An inflatable cross forms the frame of a quadcopter, and this is the upper half of its outer sleeve, which must carry the pressure of a soft airtight bag inside: 207 kPa in flight, 250 kPa in the proof test. Measured from the cross's centre and from the mid-plane where the lower half joins, each of the four arms is held from 48 to 58 mm out in a cradle of 18 mm radius with ledges reaching 28.3 mm to each side, and carries at 152 mm a motor that lifts with 10 N, on a mount that grips a 14 mm radius and whose feet stand 5.2 mm up, 14 to 16 mm from the arm's axis. A flat plate lies 25 mm above the mid-plane, pillars 6.4 mm across stand between the arms at 46 mm, an air fitting with an 8 mm hexagon rises at the centre, and ten sleeves a year are needed.

Pressure and thrust set the cloth and the tube. At 250 kPa the wide centre, taken as a tube of 30 mm radius, pulls its wall with 0.25 x 30 = 7.5 N/mm, which is 25 MPa in 0.3 mm woven nylon. The motor bends the arm just outside its cradle with 10 N x 92 mm = 0.92 N m. At 207 kPa the tube wrinkles only at 1.8 N m, so it keeps its 18 mm radius well past the cradle.

The laser cuts the cloth and seals its edge against fraying. Outside the stitches runs a 10 mm seam flap. Beside the motor the flap stands up in a pleat 5 mm high, on which the mount's feet rest. The tube narrows to 14 mm there and swells again on both sides, which stops the mount from creeping.

Between the arms the flap's edge stays 41 mm from the centre, just clear of the pillars. The 9.6 mm central hole slips over the fitting's hexagon, which measures 9.2 mm over its corners.

CAD program (CadQuery, mm):

```python
"""Frame upper skin. Cut flat, sewn flat and shaped by the air inside."""

import math
import cadquery as cq

CLOTH_T = 0.3  # woven nylon
SEAM_W = 10  # cloth outside the frame's double row of stitches, which runs along the foot of the tube
SKIN_PORT_D = 9.6
MOTOR_R = 152  # a mount can be tied on anywhere along its arm; further in, its propeller would meet the chassis
ARM_L = 204
ROOT_R = 18
TUBE_R = 14
TAPER = (88, 126)  # where the tube as sewn narrows from 18 to 15.5 in radius; the motor tie pinches it to 14
TIE_FLAP = 2.2  # what the seam flap takes up under the motor tie, where it is gathered in a pleat
HUB_H = 25  # half the height of the centre, which leans on the plate above it, and on another below the frame, with 15 to 45 N each
TUBE_ROWS = [(0, 30, 26), (10, 28, 25.2), (21, 24, 22.2), (33, 19, 18.6), (44, ROOT_R, ROOT_R), (TAPER[0], ROOT_R, ROOT_R), (114, 17.2, 17.2),
             (MOTOR_R - 12, TUBE_R, TUBE_R), (MOTOR_R + 11, TUBE_R, TUBE_R), (171, 16.3, 14.4), (178, 19.8, 13.4), (184, 22.6, 10.6), (189, 23.9, 6.2), (193, 24.3, 1.8)]
FLAP_INNER = [(32, ROOT_R + SEAM_W), (60, ROOT_R + SEAM_W), (92, 29), (109, 28.5), (122, 24.5), (135, 19.2), (MOTOR_R - 4, TUBE_R + TIE_FLAP)]
FLAP_OUTER = [(MOTOR_R + 4, TUBE_R + TIE_FLAP), (166, 18.2), (175, 23), (184, 29.5)]
TIP_HALF, TIP_HOLLOW = 31, 2  # the tip ends in two points, and the air draws its middle back
PLEAT_H, PLEAT_W, PLEAT_CREST_R = SEAM_W / 2, 1.6, 100
PLEAT_MIDDLE, PLEAT_ENDS = (MOTOR_R, TUBE_R + 1.1), ((127, 19), (176, 21.5))
PUCKERS = (66, 75, 85, 94, 104, 113)  # the flaps gather as the tube swells
TIP_PUCKERS = (-20, -10, 0, 10, 20)
PUCKER_R = 3.2


def smooth(rows, count):
    """Rows at even steps along a curve that passes through the given ones without overshoot."""
    steps = [math.dist(a, b) for a, b in zip(rows, rows[1:])]
    rates = [[(v - u) / h for u, v in zip(a, b)] for a, b, h in zip(rows, rows[1:], steps)]
    slopes = [rates[0], *([2 * p * q / (p + q) if p * q > 0 else 0 for p, q in zip(a, b)] for a, b in zip(rates, rates[1:])), rates[-1]]
    out = []
    for i in range(count):
        s, k = i * sum(steps) / (count - 1), 0
        while k < len(steps) - 1 and s > steps[k]:
            s, k = s - steps[k], k + 1
        t, h = s / steps[k], steps[k]
        out.append([(1 + 2 * t) * (1 - t) ** 2 * a + t * (1 - t) ** 2 * h * p + t * t * (3 - 2 * t) * b + t * t * (t - 1) * h * q
                    for a, b, p, q in zip(rows[k], rows[k + 1], slopes[k], slopes[k + 1])])
    return out


def half_ellipse(x, a, h):
    arch = cq.Edge.makeEllipse(a, h, pnt=cq.Vector(x, 0, 0), dir=cq.Vector(1, 0, 0), xdir=cq.Vector(0, 1, 0), angle1=0, angle2=180)
    return cq.Wire.assembleEdges([arch, cq.Edge.makeLine(cq.Vector(x, -a, 0), cq.Vector(x, a, 0))])


def tube_rows(inset):
    """The tube's rows, moved inward by inset."""
    rows, out = smooth(TUBE_ROWS, 44), []
    for k, (x, a, h) in enumerate(rows):
        before, after = rows[max(k - 1, 0)], rows[min(k + 1, len(rows) - 1)]
        steep = [math.hypot(1, (after[i] - before[i]) / (after[0] - before[0])) for i in (1, 2)]
        out.append((x - inset * (k == len(rows) - 1), a - inset * steep[0], h - inset * steep[1]))
    return out


def tube(inset):
    """The upper half of one arm's tube, with the centre flattened."""
    arm = cq.Solid.makeLoft([half_ellipse(x, a, h) for x, a, h in tube_rows(inset)])
    above = cq.Workplane(origin=(0, 0, HUB_H - inset)).box(3 * ARM_L, 3 * ARM_L, HUB_H, centered=(True, True, False))
    return cq.Workplane(obj=arm).cut(above)


def pleats(inset):
    """The fold that each flap stands in beside the motor, so that the seam keeps its full allowance."""
    foot = cq.Wire.assembleEdges([
        cq.Edge.makeTangentArc(cq.Vector(*PLEAT_MIDDLE), cq.Vector(way, 0), cq.Vector(*tip))
        for tip, way in zip(PLEAT_ENDS, (-1, 1))
    ])
    crest = (
        cq.Workplane("XZ", origin=(PLEAT_MIDDLE[0], ARM_L, PLEAT_H - PLEAT_CREST_R))
        .circle(PLEAT_CREST_R - inset)
        .extrude(2 * ARM_L)
    )
    return (
        cq.Workplane()
        .add(foot.offset2D(PLEAT_W / 2 - inset)[0])
        .toPending()
        .extrude(2 * PLEAT_H)
        .translate((0, 0, -PLEAT_H))
        .intersect(crest)
        .mirror("XZ", union=True)
    )


def flap_outline(inset=0):
    """One arm with its seam flaps and flared tip, mitred at the centre."""
    inner = [(x, y - inset) for x, y in FLAP_INNER]
    outer = [(x, y - inset) for x, y in FLAP_OUTER]
    corner = (ARM_L - inset, TIP_HALF - inset)
    crotch = (inner[0][1] + 1.2,) * 2
    side = (
        cq.Workplane()
        .moveTo(0, 0)
        .lineTo(*crotch)
        .spline([inner[0]], tangents=[(1, -1), (1, 0)], includeCurrent=True)
        .spline(inner[1:], tangents=[(1, 0), (1, 0)], includeCurrent=True)
        .lineTo(*outer[0])
        .spline(outer[1:], tangents=[(1, 0), (1, 0.7)], includeCurrent=True)
        .lineTo(*corner)
        .wire()
        .val()
    )
    tip = cq.Edge.makeThreePointArc(cq.Vector(*corner), cq.Vector(corner[0] - TIP_HOLLOW, 0), cq.Vector(corner[0], -corner[1]))
    outline = cq.Wire.assembleEdges([*side.Edges(), tip, *side.mirror("XZ").Edges()])
    return cq.Workplane().add(outline).toPending()


def puckers(inset):
    """Small gathers in the flaps, which grow toward the edge."""
    roots = [((x, side * (ROOT_R + 0.5), -PUCKER_R - 0.2), (0.12 * (-1) ** k, side, 0.15), 14) for k, x in enumerate(PUCKERS) for side in (1, -1)]
    roots += [((TUBE_ROWS[-1][0] + 0.8, y, -PUCKER_R - 0.2), (1, y / 90, 0.2), 13) for y in TIP_PUCKERS]
    folds = cq.Workplane()
    for start, way, length in roots:
        plane = cq.Plane(origin=start, xDir=(way[1], -way[0], 0), normal=way)
        folds.add(cq.Workplane(plane).circle(PUCKER_R - inset).extrude(length))
    return folds


def crossed(arm):
    """Four mitred arms as one cross."""
    others = cq.Workplane()
    for angle in (90, 180, 270):
        others.add(arm.rotate((0, 0, 0), (0, 0, 1), angle))
    return arm.union(others)


def sleeve_half():
    # the sealed edge of the cloth closes the gathers
    within = flap_outline(CLOTH_T).extrude(2 * HUB_H).translate((0, 0, -HUB_H))
    gathers = puckers(CLOTH_T).combine().intersect(within)
    outside = cq.Workplane().add(tube(0)).add(pleats(0)).add(puckers(0))
    inside = cq.Workplane().add(tube(CLOTH_T)).add(pleats(CLOTH_T)).add(gathers)
    arm = (
        flap_outline()
        .extrude(CLOTH_T)
        .union(outside)
        .cut(inside)
        .intersect(flap_outline().extrude(2 * HUB_H))
    )
    return crossed(arm)


skin = sleeve_half().cut(cq.Workplane().circle(SKIN_PORT_D / 2).extrude(2 * HUB_H))

result = skin
```
